This part links a robot's roll joint to its bend joint and houses the gears between them. Origin: wrist centre; x along the roll axis to the elbow, y along the bend axis.

- Roll reducer at x = 325: 140 mm pilot, 6 mm long; eight M12 on 172 mm; 8 mm pin at 86 mm radius.
- Bend reducer at y = 64: 140 mm pilot, 5 mm long; fifteen M10 on 158 mm; 8 mm pin at 79 mm radius.
- Hand's bearing at y = -66: 80 × 13 mm, with a V-ring of 100 mm hub round it.
- Drive sleeve on x: two 80 × 13 mm bearings, starting at x = 78 and 235.
- The hand's inner faces lie at y = ±68, its roof 110 mm from the bend axis. At 120° bend the roof comes within 70 mm of the roll axis near x = 98.
- Peak torque 4.9 kN m. Coolant outside, grease inside.
- 60 a year.

Two crossing hollow bodies with three machined ends suit a sand casting with one T-shaped core. Ductile iron takes the shocks.

The stem decides whether the hand can bend 120°. It grows from 60 mm radius at the barrel to 66 mm, which clears the hand's roof by several millimetres. Round the 80 mm bearing bore its wall is about 23 mm. The 4.9 kN m peak then gives about 30 MPa.

Toward the elbow the stem steps out to 204 and then 252 mm, to seat the roll reducer. The bore runs straight from that face to x = 78, so both sleeve bearings go in from one side.

Across it lies a barrel of 86 mm radius, with a flange 210 mm wide for the bend reducer. That flange's 105 mm radius passes under the roof with 5 mm to spare. A groove round the near bearing holds the V-ring, and a plug in the barrel lets grease in.

The part in build123d (millimetres):

```python
"""Wrist neck."""

from functools import cache
from math import atan2, cos, radians, sin, tan
from typing import NamedTuple
from build123d import *

class Bolts(NamedTuple):
    """A pattern of class 12.9 screws: thread, length, and their places on the joint face."""
    size: int
    length: int
    points: list

    def at(self, *faces):
        return [face * Pos(x, y) for face in faces for x, y in self.points]


def circle(count, d, start=0, skip=()):
    turns = [radians(start + 360 * k / count) for k in range(count) if k not in skip]
    return [(d / 2 * cos(a), d / 2 * sin(a)) for a in turns]


def across(side, x=0, y=0, z=0):
    """A face that looks out to one side (-1 near, 1 far), y from the middle plane."""
    return Pos(x, side * y, z) * Rot(-90 * side, 0, 0)


def along(way, x=0, y=0, z=0):
    """A face that looks along x (1 rearward, -1 forward)."""
    return Pos(x, y, z) * Rot(0, 90 * way, 0)


NEAR, FAR = -1, 1
PITCH = {3: 0.5, 4: 0.7, 5: 0.8, 6: 1, 8: 1.25, 10: 1.5, 12: 1.75, 16: 2, 20: 2.5, 24: 3}
TAP_DRILL = {3: 2.5, 4: 3.3, 5: 4.2, 6: 5, 8: 6.8, 10: 8.5, 12: 10.2, 16: 14, 20: 17.5, 24: 21}
STOCK = 4
LEAD_IN = 1
LIGHT_FIT = 0.015
DOWEL, DOWEL_FIT = (8, 20), 0.02  # tight by this in one piece, and free by as much in the other
MARK = (4, 4)  # witness marks, diameter and depth: the two across a joint stand in line at its zero
GREASE = (10, 1)
B6911 = (55, 80, 13)


class Reducer(NamedTuple):
    """z runs from the output face into the unit."""
    carrier: tuple  # diameter, length
    spigot: tuple  # diameter, length
    body: tuple  # diameter, from, to
    flange: tuple  # diameter, from, to
    case_screws: Bolts
    output_screws: Bolts
    grip: int  # under the heads of the output screws
    input_d: int
    dowel: tuple  # its place on the output face
    o_ring: int = 0  # bore of the O-ring in the output face


R_REDUCER = Reducer((210, 95), (140, 6), (240, 4, 105), (296, 10, 30), Bolts(10, 40, circle(12, 274, 15)), Bolts(12, 100, circle(8, 172, 22.5)), 80, 60, (86, 0), 194)
B_REDUCER = Reducer((180, 56), (140, 5), (200, 3, 66), (240, 48, 66), Bolts(8, 45, circle(12, 221, 15)), Bolts(10, 60, circle(16, 158, skip=(0,))), 45, 50, (79, 0))
NECK_X, NECK_STEPS, NECK_D = 325, ((252, 275), (204, 250)), 132
BARREL_R, NECK_Y, NECK_FLANGE, NECK_ROOM = 86, (66, 64), (210, 24), (140, 50)
NECK_BEARINGS = (78, 235)
NECK_PLUG = (127, -43)  # angle round the barrel, y
V_RING = (100, 116, 9)
V_GROOVE = (120, 7)


def flat(points, plane=Plane.XY, inset=0):
    """A sketch through corners (u, v, radius), drawn inset from them."""
    spots = [Vector(p[0], p[1]) for p in points]
    if sum(a.cross(b).Z for a, b in zip(spots, spots[1:] + spots[:1])) < 0:
        spots, points = spots[::-1], points[::-1]
    rim = []
    for before, here, after, point in zip(spots[-1:] + spots, spots, spots[1:] + spots[:1], points):
        a, b = (here - before).normalized(), (after - here).normalized()
        turn = atan2(a.cross(b).Z, a.dot(b))
        inward = Vector(-(a + b).Y, (a + b).X).normalized()
        here += inward * (inset / cos(turn / 2))
        convex = 1 if turn > 0 else -1
        r = max(point[2] - inset * convex, 3) if point[2:] and point[2] else 0
        leg = r * tan(abs(turn) / 2)
        rim.append((here - a * leg, here + inward * (convex * r * (1 / cos(turn / 2) - 1)), here + b * leg))
    with BuildSketch(plane) as sketch:
        with BuildLine():
            for (start, middle, end), following in zip(rim, rim[1:] + rim[:1]):
                if (end - start).length > 1e-6:
                    ThreePointArc(start, middle, end)
                if (following[0] - end).length > 1e-6:
                    Line(end, following[0])
        make_face()
    return sketch.sketch


def half_section(start, outside, inside=(), edge=LEAD_IN):
    """Half the section of a turned piece from steps (diameter, up to z), with its outer corners chamfered."""
    def steps(rows):
        return [(d / 2, z) for (d, end), begin in zip(rows, [start] + [row[1] for row in rows]) for z in (begin, end)]
    points = [Vector(p) for p in steps(outside) + steps(inside or [(0, outside[-1][1])])[::-1]]
    rim = []
    for before, here, after in zip(points[-1:] + points, points, points[1:] + points[:1]):
        a, b = here - before, after - here
        size = min(edge, 0.3 * a.length, 0.3 * b.length)
        rim += [here - a.normalized() * size, here + b.normalized() * size] if here.X and size > 0.25 and a.cross(b).Z > 0 else [here]
    return flat([(p.X, p.Y) for p in rim], Plane.XZ)


def turned(start, outside, inside=(), edge=LEAD_IN):
    with BuildPart() as blank:
        revolve(half_section(start, outside, inside, edge), Axis.Z)
    return blank.part


def put(shape, places=(Location(),), mode=Mode.ADD):
    add([shape.moved(place) for place in places], mode=mode)


def cut(shape, places=(Location(),)):
    put(shape, places, Mode.SUBTRACT)


def bore(places, *steps, above=0, lead=0):
    """Round steps (diameter, depth) down from each face, with a lead-in; above clears what stands over the face."""
    rim = [(0, above), (steps[0][0] / 2 + lead, above)] + [(steps[0][0] / 2 + lead, 0)] * bool(above and lead)
    rim += [(steps[0][0] / 2, -lead)] * bool(lead)
    for (d, depth), following in zip(steps, (*steps[1:], (0, 0))):
        rim += [(d / 2, -depth), (following[0] / 2, -depth)]
    with BuildPart(mode=Mode.PRIVATE) as tool:
        revolve(flat(rim, Plane.XZ), Axis.Z)
    cut(tool.part, places)


def tap(places, size, depth, above=0):
    """Blind tapped holes; the drill goes two pitches deeper."""
    bore(places, (size, depth), (TAP_DRILL[size], depth + 2 * PITCH[size]), above=above)


def spot_face(places, d, height=STOCK + 2):
    """Takes the stock off a cast face."""
    cut(Solid.make_cylinder(d / 2, height), places)


def dowel_holes(places, fit):
    """Reamed for half a dowel; the drill goes a little deeper."""
    bore(places, (DOWEL[0] + fit, DOWEL[1] / 2 + 1), (DOWEL[0] - 0.2, DOWEL[1] / 2 + 3))


def drill(places, d, depth, above=0):
    """Blind holes that end in the drill's point."""
    with BuildPart(mode=Mode.PRIVATE) as tool:
        revolve(flat([(0, above), (d / 2, above), (d / 2, -depth), (0, -depth - d / 2 / tan(radians(59)))], Plane.XZ), Axis.Z)
    cut(tool.part, places)


def mark(places):
    drill(places, *MARK, above=2)


NECK_REAR, NECK_NEAR, NECK_FAR = along(1, NECK_X), across(NEAR, y=NECK_Y[0]), across(FAR, y=NECK_Y[1])
NECK_RECESS = NECK_X - 63
NECK_PLUG_SEAT = Rot(0, -NECK_PLUG[0], 0) * along(1, BARREL_R - 2.2, NECK_PLUG[1])
NECK_MARKS = [Pos(NECK_X - 12, 0, NECK_STEPS[0][0] / 2), Pos(0, NECK_Y[1] - 10, NECK_FLANGE[0] / 2)]


@cache
def neck_casting():
    (outer, first), (inner, second) = NECK_STEPS
    stem = [(0, 30), (NECK_D / 2 - 6, 30), (NECK_D / 2, 130, 60), (NECK_D / 2, second - 7, 12), (inner / 2, second + 1, 5), (inner / 2, first - 4, 3),
            (outer / 2, first + 1, 4), (outer / 2, NECK_X + STOCK), (0, NECK_X + STOCK)]
    shoulder = NECK_Y[1] - NECK_FLANGE[1]
    barrel = [(0, -NECK_Y[0] - STOCK), (BARREL_R - 3, -NECK_Y[0] - STOCK), (BARREL_R, shoulder - 5, 6), (NECK_FLANGE[0] / 2, shoulder, 4),
              (NECK_FLANGE[0] / 2, NECK_Y[1] + STOCK), (0, NECK_Y[1] + STOCK)]
    with BuildPart() as casting:
        revolve(flat([(x, r, *blend) for r, x, *blend in stem]), Axis.X)
        revolve(flat(barrel), Axis.Y)
        bore([NECK_REAR], (R_REDUCER.spigot[0] - 2 * STOCK, NECK_X - NECK_RECESS), (B6911[1] - 2 * STOCK, NECK_X), above=STOCK)
        bore([NECK_FAR], (NECK_ROOM[0] - 2, NECK_Y[1] + NECK_ROOM[1]), (B6911[1] - 2 * STOCK, sum(NECK_Y) + STOCK), above=STOCK)
        put(turned(-B_REDUCER.spigot[1], [(NECK_ROOM[0] + 4, STOCK)], [(B_REDUCER.spigot[0] - 2 * STOCK, STOCK)], edge=0), [NECK_FAR])  # stock for the pilot
    return casting.part


with BuildPart() as neck:
    add(neck_casting())
    spot_face([NECK_REAR], NECK_STEPS[0][0] + 4)
    bore([NECK_REAR], (R_REDUCER.spigot[0], R_REDUCER.spigot[1] + 1), (B6911[1], NECK_X - NECK_BEARINGS[0]), lead=LEAD_IN)
    tap(R_REDUCER.output_screws.at(NECK_REAR), 12, 23)
    spot_face([NECK_FAR], NECK_FLANGE[0] + 4)
    bore([NECK_FAR], (B_REDUCER.spigot[0], B_REDUCER.spigot[1] + 1), lead=0.5)
    tap(B_REDUCER.output_screws.at(NECK_FAR), 10, 18)
    dowel_holes([NECK_REAR * Pos(R_REDUCER.dowel), NECK_FAR * Pos(B_REDUCER.dowel)], DOWEL_FIT)
    spot_face([NECK_NEAR], 2 * BARREL_R + 4)
    bore([NECK_NEAR], (B6911[1] - LIGHT_FIT, B6911[2]), lead=LEAD_IN)
    cut(turned(-V_GROOVE[1], [(V_GROOVE[0], 1)], [(V_RING[0], 1)], 0), [NECK_NEAR])
    bore([NECK_PLUG_SEAT], (GREASE[0], 12), (GREASE[0] - GREASE[1], 18), above=1)
    mark(NECK_MARKS)

result = neck.part
```
